A camera gimbal of 1.7 kg hangs from a drone on four soft rubber dampers, and this part spreads its weight to them. With the gimbal's vertical axis as the origin, the dampers stand at (±35, ±35) mm. Each has a 10 mm neck with a 2.5 mm groove and lips 14 mm across, and gives 0.7 mm under the load. Below hangs a 44 mm flange with a 12 mm centring spigot, 1.5 mm high, that leads pass through, and M3 threads at (±12, ±6.5). Hard landings triple the load. There are 14 mm free above it, but only 4 mm over the dampers, where their 13 mm posts come down, and 50 are needed yearly.

The dampers should do the springing, so this part has to be stiff beside them and light. A flat plate of phenolic laminate, 2.5 mm thick to suit the dampers' grooves, is enough and can be routed in one setting.

The middle is a 62 mm square that backs up the whole flange. Lobes 18 mm wide run out along the diagonals and leave 4 mm of material round each 10 mm damper hole, the full width of the lips and a little more. Radii of 8 mm blend lobes and square.

The flange hangs under the plate, so its edge gives no support and the plate bends from the screws. At three times the weight each damper bears 12.5 N, 36.6 mm from the nearest screw. Even if the plate were only 18 mm wide there, that would be 24 MPa. Under the plain weight so narrow a strip would bend by 0.4 mm; the plate, which widens to the square, bends by about 0.25 mm, against 0.7 mm in the rubber, which still does most of the springing.

The 12 mm centre hole locates the spigot and lets the leads through. Four 3.4 mm holes take the flange screws.

The part in build123d (millimetres):

```python
"""Damper plate."""

import math
from build123d import *

CLEAR = {2: 2.4, 3: 3.4, 4: 4.5, 6: 6.6}
DAMPERS = [(x, y) for x in (-35, 35) for y in (-35, 35)]
DAMPER_PLATE_T = 2.5
DAMPER_D = 14
DAMPER_NECK = 10
SPIGOT = (12, 1.5)
FLANGE_SCREWS = [(x, y) for x in (-12, 12) for y in (-6.5, 6.5)]

with BuildPart() as plate:
    with BuildSketch() as outline:
        RectangleRounded(62, 62, 4)
        for angle in (45, 135):
            SlotCenterToCenter(2 * math.hypot(*DAMPERS[0]), DAMPER_D + 4, rotation=angle)
        fillet([v for v in outline.vertices() if math.hypot(v.X, v.Y) < 40], 8)
        with Locations(*DAMPERS):
            Circle(DAMPER_NECK / 2, mode=Mode.SUBTRACT)
        Circle(SPIGOT[0] / 2, mode=Mode.SUBTRACT)
        with Locations(*FLANGE_SCREWS):
            Circle(CLEAR[3] / 2, mode=Mode.SUBTRACT)
    extrude(amount=DAMPER_PLATE_T)

result = plate.part
```
